The drone's top hatch needs a seal against dust, grass and drizzle. It lies on a flat ledge and is pressed by a flat rim on the hatch. Closed, the two faces are 2.65 mm apart at the ends, set by a hard stop; the hatch bows, so between its ends the gap grows to about 2.95 mm.

Taking x aft from the opening's front edge, the ledge runs from 0 to 490. It is 7 mm wide along the sides, 12 at the front and 20 at the back. Its outer edge is the pod's wall, about 33 mm from the middle at the front, 54 halfway and 38 at the back; above the ledge the wall leans in by about 1 mm in 4. The stop is an 8 mm pillar at x 478, which must stay inside the seal. One nylon screw closes the hatch, so the seal has to be easy to squash. 60 a year.

One screw has to close nearly half a metre of hatch, so the seal must be very soft and still touch where the hatch bows. I use soft foam 4 mm thick. At the ends it is squeezed by (4 − 2.65) / 4 = 34%, and at the bow by 26%, so it seals all round.

It is a single closed ring cut from sheet on the laser, with no joint to leak. The band is 5 mm wide, which sits on the 7 mm side ledge and, at its top, stays 0.6 mm clear of the leaning wall. Lengthwise it runs from x 1.5 to 488. Its rear band starts at 483, which leaves 1 mm to the pillar's edge at 482. The outer and inner corners are rounded at 2 mm.

CAD program (FreeCAD, mm):

```python
"""Hatch gasket."""

import FreeCAD as App
import Part
from FreeCAD import Vector

SHELL = 1.05
BOND = 0.1


def oval(x, low, high, half):
    """An upright station of the pod or boom."""
    mid, r = (low + high) / 2, (high - low) / 2
    return [(x, 0.3 * half, low), (x, 0.84 * half, mid - 0.82 * r), (x, 1.08 * half, mid), (x, 0.8 * half, mid + 0.78 * r), (x, 0.27 * half, high)]


def vane(tail, lead, half):
    """A station of the fin, from its trailing to its leading edge."""
    widths = ((0, 2.6), (0.2, 0.55 * half), (0.55, 1.12 * half), (0.9, 0.9 * half), (1, 0.34 * half))
    return [(tail[0] + (lead[0] - tail[0]) * f, w, tail[1] + (lead[1] - tail[1]) * f) for f, w in widths]


POD = [oval(0, 62, 68, 3), oval(1, 57, 74, 8), oval(22, 46, 95, 20), oval(80, 27, 121, 36), oval(160, 10, 151, 49),
       oval(260, 1, 177, 58), oval(360, 1, 193, 60), oval(460, 1, 203, 58), oval(540, 1, 209, 52)]
HUMP = [[(590, 13, 1), (592, 38, 16), (594, 47, 105), (620, 34, 197), (628, 11, 214)],
        [(620, 12, 1), (621, 35, 14), (611, 44, 117), (666, 27, 204), (694, 9, 217)],
        [(642, 11, 1), (642, 33, 13), (620, 40, 121), (699, 24, 213), (754, 8, 211)],
        [(662, 11, 1), (660, 31, 12), (633, 33, 114), (705, 26, 218), (774, 7, 195)],
        [(682, 10, 1), (679, 30, 11), (641, 31, 104), (681, 28, 198), (749, 23, 180)],
        [(702, 10, 1), (699, 29, 11), (660, 29, 88), (683, 17, 156), (701, 6, 167)],
        [(724, 9, 1), (721, 27, 10), (676, 28, 61), (662, 26, 103), (684, 11, 122)],
        [(750, 8, 1), (748, 24, 10), (731, 28, 43), (707, 24, 70), (700, 8, 71)]]
BOOM = [[(790, 7, 2), (790, 20, 7), (790, 26, 35), (790, 22, 64), (790, 8, 68)],
        [(865, 6, 6), (865, 18, 11), (865, 23, 38), (865, 20, 64), (865, 7, 69)], oval(950, 10, 70, 18)]
FIN = [[(1040, 5, 13), (1038, 14, 20), (1030, 18, 42), (1022, 12, 64), (1020, 4, 72)],
       [(1130, 4, 17), (1125, 11, 24), (1105, 16, 55), (1078, 10, 92), (1070, 3, 100)],
       [(1210, 3, 12), (1198, 8, 26), (1155, 15, 75), (1111, 10, 122), (1102, 3, 133)],
       [(1249, 3, 10), (1230, 7, 32), (1178, 14, 92), (1129, 10, 146), (1120, 4, 156)],
       vane((1253, 45), (1135, 178), 12), vane((1258, 110), (1154, 204), 11), vane((1263, 175), (1170, 230), 10),
       vane((1267, 232), (1183, 252), 9), vane((1269, 264), (1191, 264), 9)]
LINES = POD + HUMP + BOOM + FIN
HATCH_SLOPE = 7
HATCH_LENGTH = 490
HATCH = App.Placement(Vector(103, 0, 102), App.Rotation(Vector(0, 1, 0), -HATCH_SLOPE))  # front edge of the hatch, on its parting plane
SILL_TOP = -2.25
GASKET = 4
GASKET_WIDTH = 5


def plate(face, thickness):
    """Sheet of that outline, with its middle plane at Z = 0."""
    return face.translated(Vector(0, 0, -thickness / 2)).extrude(Vector(0, 0, thickness))


def steps(first, last, count):
    return [first + (last - first) * k / count for k in range(count + 1)]


def fair(points, t):
    """The point at t (0 to 1) on the smooth cubic curve that the guide points steer."""
    spans = len(points) - 3
    knots = [0] * 3 + steps(0, 1, spans) + [1] * 3
    span = min(int(t * spans), spans - 1)
    p = list(points[span:span + 4])
    for r in (1, 2, 3):
        for j in range(3, r - 1, -1):
            share = (t - knots[span + j]) / (knots[span + j + 4 - r] - knots[span + j])
            p[j] = tuple(a + (b - a) * share for a, b in zip(p[j - 1], p[j]))
    return p[3]


def hull_point(u, v):
    """On the right side: u from the nose to the fin's top, v from the keel to the crown."""
    row = [fair(line, u) for line in zip(*LINES)]
    return Vector(*fair([(row[0][0], 0, row[0][2]), *row, (row[-1][0], 0, row[-1][2])], v))


def clamped_spline(points, start, end):
    """Cubic spline through evenly timed points, with these end derivatives."""
    last = len(points) - 1
    poles = [points[0], points[0] + start * (1 / 3), *points[1:-1], points[-1] - end * (1 / 3), points[-1]]
    # settle the inner poles until the curve meets every point
    for _ in range(40):
        for k in range(1, last):
            before = 3 if k == 1 else 2
            after = 3 if k == last - 1 else 2
            poles[k + 1] = (points[k] * 12 - poles[k] * before - poles[k + 2] * after) * (1 / (12 - before - after))
    curve = Part.BSplineCurve()
    curve.buildFromPolesMultsKnots(poles, [4] + [1] * (last - 1) + [4], [float(k) for k in range(last + 1)], False, 3)
    return curve


def hull_section(u, depth):
    """Half a station, that far under the outer surface."""
    points, step = [], 1e-4
    for v in steps(0, 1, 16):
        p = hull_point(u, v)
        along = hull_point(min(u + step, 1), v) - hull_point(max(u - step, 0), v)
        around = hull_point(u, v + step) - hull_point(u, v - step) if 0 < v < 1 else Vector(0, 1 - 2 * v, 0)
        q = p + along.cross(around).normalize() * depth
        points.append(Vector(depth, q.y, q.z) if u == 0 else Vector(q.x, q.y, p.z) if u == 1 else q)
    start = Vector(0, (points[1] - points[0]).Length, 0)
    end = Vector(0, -(points[-1] - points[-2]).Length, 0)
    return Part.Wire([clamped_spline(points, start, end).toShape()])


def hull_skin(depth):
    sections = [hull_section(u, depth) for u in steps(0, 1, 65)]
    return Part.makeLoft(sections, False, False, False, 8).Faces[0].Surface


WALL = hull_skin(SHELL + BOND)


def to_wall(start):
    """Distance from a point inside the fuselage to its right wall."""
    hits = Part.Line(start, start + Vector(0, 1, 0)).intersectCS(WALL)[0]
    return min(hit.Y - start.y for hit in hits if hit.Y > start.y)


def rounded_deck(level, x0, x1, inset, radius):
    """The pod's plan at a level above the hatch's parting plane, from x0 to x1."""
    side = Part.BSplineCurve()
    side.interpolate([Vector(x, to_wall(HATCH.multVec(Vector(x, 0, level))) - inset, 0) for x in steps(x0, x1, 12)])
    edge = side.toShape()

    def inner(t):
        """The point one radius inside the side."""
        way = edge.tangentAt(t)
        return edge.valueAt(t) + Vector(way.y, -way.x, 0) * radius

    def corner(x, centre_x):
        """Where the side meets its corner arc, the arc, and where the arc meets the end."""
        low, high = side.FirstParameter, side.LastParameter
        for _ in range(60):
            t = (low + high) / 2
            if inner(t).x < centre_x:
                low = t
            else:
                high = t
        centre, touch = inner(t), edge.valueAt(t)
        end = Vector(x, centre.y, 0)
        middle = centre + (touch + end - centre * 2).normalize() * radius
        return t, Part.Arc(end, middle, touch).toShape(), end

    t0, front_arc, front = corner(x0, x0 + radius)
    t1, back_arc, back = corner(x1, x1 - radius)
    right = [front_arc, side.toShape(t0, t1), back_arc]
    left = [e.mirror(Vector(0, 0, 0), Vector(0, 1, 0)) for e in right]
    ends = [Part.LineSegment(Vector(p.x, -p.y, 0), p).toShape() for p in (front, back)]
    return Part.Face(Part.Wire(Part.sortEdges(right + left + ends)[0]))


level = SILL_TOP + GASKET
outer = rounded_deck(level, 1.5, HATCH_LENGTH - 2, 0.6, 2)
opening = rounded_deck(level, 1.5 + GASKET_WIDTH, HATCH_LENGTH - 2 - GASKET_WIDTH, 0.6 + GASKET_WIDTH, 2)

result = plate(outer, GASKET).cut(plate(opening, GASKET))
Part.show(result)
```
